- A trolley supports heavy pipe on a cradle with two screw jacks. This plate carries the left jack on the trolley's deck.
- Datum: the deck's centre; x to the right, y to the rear.
- The deck is 6 mm sheet, folded down for stiffness at y = ±320, with its left edge at x = -470. M10 weld nuts sit under it at (-430, ±265).
- The jack's axis is at (-312, -100). Its turning nut, 60 mm across, passes down through plate and deck. A thrust ring of 210 mm lies on top, held by three M8 screws on a 182 mm circle, the first toward the rear.
- A guide post of 60 mm stands at (-300, 70) on an M12 stud 15 mm long.
- Load: 5,000 N down through the ring.
- Sparks, slag. 90 a year.

The deck can't carry the jack alone. Between its folds the 5,000 N makes 5,000 x 205 x 405 / 610 = 680,000 N mm. With the nut's hole taken out, 225 mm of 6 mm sheet would see about 500 MPa. In 15 mm plate the same width sees 81 MPa.

So the plate runs almost from fold to fold, y = ±305, and hands its load to the stiff edges. It reaches from x = -460 to -165, wide enough for the thrust ring. The 15 mm also hold the guide post's stud over its full length.

The nut's hole is 70 mm, 5 mm clear all round, so that only the thrust ring guides the nut. The load presses the plate down, and two 11 mm bolt holes at the outer edge are enough to keep it in place.

S235, cut by laser; the holes that take threads are drilled in a jig.

The model, in build123d:

```python
"""Left jack plate."""

import math
from functools import cache
from itertools import product as combinations
from build123d import *

DOWN = (0, 0, -1)
RIGHT = (1, 0, 0)
BACK = (0, 1, 0)


def both(half, about=0):
    return (about - half, about + half)


def grid(*axes):
    """Every point that the given coordinates make; each is one number or several."""
    return list(combinations(*(a if isinstance(a, tuple) else (a,) for a in axes)))


def polar(radius, angle, about=(0, 0)):
    return (about[0] + radius * math.cos(math.radians(angle)), about[1] + radius * math.sin(math.radians(angle)))


def ring(diameter, count, z, start=0, about=(0, 0)):
    return [(*polar(diameter / 2, start + 360 * i / count, about), z) for i in range(count)]


def shifted(points, way, by):
    return [tuple(p + w * by for p, w in zip(point, way)) for point in points]


CLEAR = {3: 3.4, 4: 4.5, 5: 5.5, 6: 6.6, 8: 9, 10: 11, 12: 13.5, 16: 17.5, 22: 22.5}
JACK_X = 312
CRADLE_Y = -100
JACK_PLATE_X, JACK_PLATE_HALF, JACK_PLATE_T, JACK_PLATE_BOLTS = (165, 460), 305, 15, grid(430, both(265))
THRUST_PCD = 182
JACK_NUT_D = 60
POST_AT = (-300, 70)


def facing(point, way):
    """A place at the point whose z axis points the given way."""
    return Plane(point, x_dir=BACK if abs(way[0]) > 0.9 else Vector(RIGHT) - Vector(way) * way[0], z_dir=way).location


def boss(points, way, d, length, mode=Mode.ADD):
    """Cylinders that stand on the points and rise the given way; a negative length sinks them."""
    with Locations(*(facing(p, way) for p in shifted(points, way, length / 2))):
        Cylinder(d / 2, abs(length), mode=mode)


def drill(points, way, d, depth):
    """Holes into a face that looks the given way."""
    boss(points, way, d, -depth, Mode.SUBTRACT)


def rectangle(u, v, radius=0, mode=Mode.ADD):
    """A rectangle between two pairs of limits in the open sketch."""
    with Locations((sum(u) / 2, sum(v) / 2)):
        size = abs(u[1] - u[0]), abs(v[1] - v[0])
        RectangleRounded(*size, radius, mode=mode) if radius else Rectangle(*size, mode=mode)


def circles(centres, d, mode=Mode.SUBTRACT):
    with Locations(*centres):
        Circle(d / 2, mode=mode)


def thrust_screws(z, about=(0, 0)):
    return ring(THRUST_PCD, 3, z, 90, about)


def jack_plate(side):
    with BuildPart() as plate:
        with BuildSketch():
            rectangle([side * x for x in JACK_PLATE_X], both(JACK_PLATE_HALF), 4)
            circles([(side * JACK_X, CRADLE_Y)], JACK_NUT_D + 10)
            circles([(side * x, y) for x, y in JACK_PLATE_BOLTS], CLEAR[10])
        extrude(amount=JACK_PLATE_T)
        drill(thrust_screws(0, (side * JACK_X, CRADLE_Y)), DOWN, 8, JACK_PLATE_T)
        if side < 0:
            drill([(*POST_AT, 0)], DOWN, 12, JACK_PLATE_T)
    return plate.part


@cache
def make_left_jack_plate():
    return jack_plate(-1)


result = make_left_jack_plate()
```
